Ten identical posts stand on the table of a pallet lift and carry the pallet by its flat underside; that makes 4,000 a year.

- The carrying face is 22 mm above the table, the same on all ten.
- The table is aluminium with M6 threads. At the central post it is only 10.5 mm thick, with the end of a piston rod right underneath.
- Pallet and load weigh 40 kg. An uneven pallet may put all of it on one post for a moment.
- The pallet arrives and leaves a few times a minute over two shifts, indoors.
- A worn post must come out from above with an ordinary spanner.

All the load on one post is 40 × 9.81 = 392 N. On a flat top of 10 mm diameter that is 5 MPa, so strength decides little; a level top and quick machining decide more. Stainless 303 cuts freely and needs no plating, which would add its own scatter to the height.

The post is turned from bar, 12 mm in diameter, with shoulder and top faced 22 mm apart. A 1 mm chamfer keeps the edge from marking the pallet. The M6 stub is 10 mm long, so it ends 0.5 mm inside the thinnest part of the table and one post suits all ten places. A 2 mm relief under the shoulder lets it seat flat. Two flats, 10 mm across and 14 mm high, are milled last for the spanner.

CAD program (FreeCAD, mm):

```python
"""Support bolt."""

import FreeCAD as App
import Part
from FreeCAD import Vector

POST_D, POST_H, POST_FLATS = 12, 22, 10
POST_THREAD, RELIEF_D, RELIEF_W = 6, 4.6, 2  # thread relief, just below the thread's 4.77 root
BOLT_CHAMFER, BOLT_FLAT_H = 1, 14
BOLT_STUB = 10  # the central one ends short of the piston rod


def half_section(*points):
    """A turned piece's section, as (radius, z)."""
    corners = [Vector(x, 0, z) for x, z in points]
    return Part.Face(Part.makePolygon(corners + corners[:1]))


def spanner_flats(across, height, z=0):
    """Cutter for two flats that face +x and -x."""
    return Part.makeCompound([
        Part.makeBox(across, 2 * across, height, Vector(x, -across, z))
        for x in (across / 2, -1.5 * across)
    ])


def stub_section(start, end):
    """A threaded stub from z = start down to z = end, with its relief and chamfer."""
    r, root = POST_THREAD / 2, RELIEF_D / 2
    return [(0, end), (root, end), (r, end + r - root), (r, start - RELIEF_W), (root, start - RELIEF_W), (root, start)]


r = POST_D / 2
section = half_section(*stub_section(0, -BOLT_STUB), (r, 0), (r, POST_H - BOLT_CHAMFER), (r - BOLT_CHAMFER, POST_H), (0, POST_H))
bolt = section.revolve(Vector(0, 0, 0), Vector(0, 0, 1), 360)
bolt = bolt.cut(spanner_flats(POST_FLATS, BOLT_FLAT_H))

result = bolt
Part.show(result)
```
